- Holds a sensor magnet under the end of a servo's steel output shaft, so that a chip below can read the angle.
- Shaft: its end face is the datum. A 2.0 mm hole, 2.8 mm deep, runs up its axis.
- Magnet: 3 mm diameter, 2 mm thick, magnetised across its diameter. Keep it at least 1 mm from the steel, which would draw off its field.
- Angle chip: its top lies 4.2 mm below the datum and needs an air gap of 0.5 to 1 mm.
- The shaft is lowered with carrier and magnet fitted, through a bearing of 4.0 mm bore.
- No torque; it turns 90 degrees each way with the shaft.
- 1,500 a year.

The carrier must not be magnetic, and it is a small round part, so I turn it from free-cutting brass C360.

The bearing's bore limits the head to 3.9 mm. A cup of 3.05 mm leaves 0.42 mm of wall round the magnet and room for adhesive. The head is 3.2 mm long and the cup 1.7 mm deep, so 1.5 mm of brass separates magnet and steel. The magnet stands 0.3 mm out of the cup. Its face is then 3.5 mm below the shaft's end, which leaves 4.2 − 3.5 = 0.7 mm of air above the chip.

A 2.02 mm shank presses into the 2.0 mm hole. With no torque to carry, 0.02 mm of interference is enough. The shank is 2.2 mm long, so the head seats on the shaft's end before the shank reaches the bottom of the hole. Small chamfers at both ends help it enter.

The part in FreeCAD (millimetres):

```python
"""Magnet carrier. Its head passes through the bearing.
z = 0 is the mouth of the cup, with the shank upward; the shaft's end face lies at z = 3.2."""

import FreeCAD as App
import Part
from FreeCAD import Vector

LEAD_IN = 0.3
PRESS = 0.02
MAGNET_D = 3
MAGNET_PLAY = 0.05
MAGNET_SUNK = 1.7
CARRIER_HEAD_D = 3.9
CARRIER_HEAD = 3.2
CARRIER_SHANK_D = 2
CARRIER_SHANK = 2.2


def top_edges(part):
    top = max(e.CenterOfMass.z for e in part.Edges)
    return [e for e in part.Edges if abs(e.CenterOfMass.z - top) < 1e-4]


def bottom_edges(part):
    bottom = min(e.CenterOfMass.z for e in part.Edges)
    return [e for e in part.Edges if abs(e.CenterOfMass.z - bottom) < 1e-4]


shank = Part.makeCylinder((CARRIER_SHANK_D + PRESS) / 2, CARRIER_SHANK, Vector(0, 0, CARRIER_HEAD))
head = Part.makeCylinder(CARRIER_HEAD_D / 2, CARRIER_HEAD)
carrier = head.fuse(shank).removeSplitter()
carrier = carrier.makeChamfer(LEAD_IN / 2, top_edges(carrier) + bottom_edges(carrier))
carrier = carrier.cut(Part.makeCylinder((MAGNET_D + MAGNET_PLAY) / 2, MAGNET_SUNK))

result = carrier
Part.show(result)
```
